- Two of these carry a drone's battery cages, one cage on each side, below the hub.
- Datum: the hub's underside, z = 0, on the aircraft's middle line.
- Hub clamps: 22 mm bore, axis at z = -17, at y = ±214 mm.
- Cage: its inner face leans 10°, top inward; the lower edge is at y = 394, z = -377. M5 bolts go square through this face, 28 and 80 mm up from the edge.
- The cargo line hangs in the middle: keep free below z = -35 within 250 mm of it.
- Load at 3 g: half of a 13 kg pack on each side, 191 N, acting 433 mm from the middle line.
- Rain and vibration. 120 a year.

A single tube from cage to cage passes both clamps and needs no joint. It runs level under the hub, turns down through 80° at each end, and follows the cage's 10° lean, so it lies along the inner face. The bolts cross it there through 5.5 mm holes.

The bends have a 66 mm radius, three diameters, and start about 264 mm from the middle, outside the cargo line's space.

The worst section is at the clamp. There 191 N acts at about 0.22 m, which makes 42 N m. A 22 mm tube with a 3 mm wall has a modulus of 753 mm³, so the stress is 56 MPa. The bolt holes lie far down the legs, where the bending is small.

I use 6061, bent in the T4 temper, drilled in a jig, and aged to T6 afterwards. Powder coating protects it.

The model, in build123d:

```python
"""Hanger. Here z = 0 lies 637 mm below the hub's underside."""

import math
from build123d import *

CLEAR = {3: 3.4, 4: 4.5, 5: 5.5, 6: 6.6, 8: 9, 12: 13}
HANGER_D, HANGER_WALL, HANGER_BEND, HANGER_TAIL, HANGER_Z = 22, 3, 66, 50, 620
CAGE_AT, CAGE_LEAN = (394, 260), 10
CAGE_BOLTS_Z = (28, 80)


def bent_path(points, radius):
    """The centre line of a tube through the corner points, with one radius at every bend."""
    points = [Vector(p) for p in points]
    edges, here = [], points[0]
    for before, corner, after in zip(points, points[1:], points[2:]):
        a, b = (corner - before).normalized(), (after - corner).normalized()
        reach = radius * math.tan(math.radians(a.get_angle(b)) / 2)
        edges += [Edge.make_line(here, corner - a * reach), Edge.make_tangent_arc(corner - a * reach, a, corner + b * reach)]
        here = corner + b * reach
    return Wire(edges + [Edge.make_line(here, points[-1])])


def tube_section(path, d, wall):
    with BuildSketch(Plane(path @ 0, z_dir=path % 0)) as section:
        Circle(d / 2)
        Circle(d / 2 - wall, mode=Mode.SUBTRACT)
    return section.sketch


CAGE = Pos(0, *CAGE_AT) * Rot(CAGE_LEAN, 0, 0)
HANGER_END = (CAGE * Pos(0, -HANGER_D / 2, -HANGER_TAIL)).position
HANGER_SIDE = [tuple(HANGER_END), (0, HANGER_END.Y - (HANGER_Z - HANGER_END.Z) * math.tan(math.radians(CAGE_LEAN)), HANGER_Z)]
HANGER_POINTS = [(x, -y, z) for x, y, z in HANGER_SIDE] + HANGER_SIDE[::-1]

path = bent_path(HANGER_POINTS, HANGER_BEND)
with BuildPart() as hanger:
    sweep(tube_section(path, HANGER_D, HANGER_WALL), path)
    with Locations(*[Rot(0, 0, turn) * CAGE * Pos(0, -HANGER_D / 2, z) for turn in (0, 180) for z in CAGE_BOLTS_Z]):
        Cylinder(CLEAR[5] / 2, 2 * HANGER_D, rotation=(90, 0, 0), mode=Mode.SUBTRACT)

result = hanger.part
```
